When our drone travels, each rotor's two folded blades lie side by side above the arm and would flap and chip. We want something that the operator puts on by hand to keep them still, and takes off before flight.

The arm is a round tube of 40 mm. Take its axis as the origin, y across and z up. Where the holder goes, 260 mm inboard of the rotor, one blade fills y = 7 to 44 and the other y = -38 to 0, both within z = 55.5 to 63. On half the arms this is mirrored. The blades are thin, slope across their width, and end about 82 mm further inboard. On the way there the arm grows thicker at its hinge: a barrel of 43 mm begins 18 mm inboard of the holder's middle, and a sleeve of up to 54 mm reaches from 64 to 110 mm inboard. On two arms an 8 mm hose runs under the tube, its centre 27 mm below the axis.

It must not scratch blades or tube. Sun, dust and spray. 1,600 a year.

It has to grip without scratching, so the whole piece is soft foam, moulded to shape. The foam is closed-cell EPDM, which doesn't soak up spray and stands the sun. It is 20 mm thick, with 1 degree of draft from the middle.

Below, a jaw of 39 mm bore snaps over the 40 mm tube through a mouth about 35 mm wide. Two horns reach down to z = -43 on either side of the hose and guide the jaw on.

Above, each blade has a closed slot from 2 to 45 mm off the centre and from z = 56.5 to 62. It is slid over the blade's tip. There the jaw has to pass the hinge's sleeve of 54 mm: the operator pulls the horns apart by about 10 mm a side and lifts the holder by 7.5 mm, since the sleeve's top is 27 mm above the axis and the jaw's roof 19.5 mm. The blades' thin tips are bent up as far to enter the slots. Past the sleeve the holder comes down again, and the soft foam closes on the tube. The slot is a little lower than the sloping blade, so the foam presses on it. Five notches cut the slot's ceiling into teeth, which give way to the slope more easily than a solid face.

The outline is symmetric, so one piece serves arms of both hands: where a blade reaches the centreline, the foam between the slots yields.

The model, in CadQuery:

```python
"""Blade holder. Here x runs across and y up, which are the brief's y and z; z runs along the arm."""

import math

import cadquery as cq

TUBE_D = 40
HOLDER_T = 20
HOLDER_W = 106
HOLDER_TOP = 81
HOLDER_HORN = (34, -43)
HOLDER_MOUTH = 34
HOLDER_SLOT, HOLDER_SLOT_Z, HOLDER_TEETH, HOLDER_NOTCH = (2, 45), (56.5, 62), 5, (3.5, 7)


def mirrored(points):
    """Closes a half outline about its second axis."""
    return [*points, *((-u, v) for u, v in reversed(points))]


def holder_outline():
    """Seen along the arm, with a jaw for the tube."""
    horn_y, horn_z = HOLDER_HORN
    points = mirrored([(HOLDER_W / 2, HOLDER_TOP), (HOLDER_W / 2, 2), (horn_y, horn_z), (HOLDER_MOUTH / 2 + 3, horn_z), (HOLDER_MOUTH / 2, -TUBE_D / 8)])[::-1]
    outline = cq.Wire.makePolygon([cq.Vector(*point) for point in points], close=True)
    outline = outline.fillet2D(11, [v for v in outline.Vertices() if v.Center().y > 0])
    outline = outline.fillet2D(6, [v for v in outline.Vertices() if v.Center().y < horn_z + 1])
    return cq.Sketch().face(outline).circle(TUBE_D / 2 - 0.5, mode="s").clean()


def flared_block(width, height):
    """A block through the holder, with walls that open 1 degree towards both faces."""
    flare = HOLDER_T * math.tan(math.radians(1))
    return (
        cq.Workplane("XY", origin=(0, 0, -HOLDER_T / 2))
        .rect(width + flare, height + flare)
        .workplane(offset=HOLDER_T / 2)
        .rect(width, height)
        .workplane(offset=HOLDER_T / 2)
        .rect(width + flare, height + flare)
        .loft(ruled=True)
    )


def holder_slot():
    """A combed slot for one blade, centred on x."""
    (y0, y1), (z0, z1) = HOLDER_SLOT, HOLDER_SLOT_Z
    notch_w, notch_h = HOLDER_NOTCH
    pitch = (y1 - y0 - notch_w - 4) / (HOLDER_TEETH - 1)
    root = 2  # the notches start this far down inside the slot
    slot = flared_block(y1 - y0, z1 - z0).translate((0, (z0 + z1) / 2, 0))
    notch = flared_block(notch_w, notch_h + root).translate((0, z1 + (notch_h - root) / 2, 0))
    for i in range(HOLDER_TEETH):
        slot = slot.union(notch.translate(((i - (HOLDER_TEETH - 1) / 2) * pitch, 0, 0)))
    return slot


result = cq.Workplane("XY").placeSketch(holder_outline()).extrude(HOLDER_T / 2, both=True, taper=1)

slot = holder_slot()
for side in (1, -1):
    result = result.cut(slot.translate((side * sum(HOLDER_SLOT) / 2, 0, 0)))
```
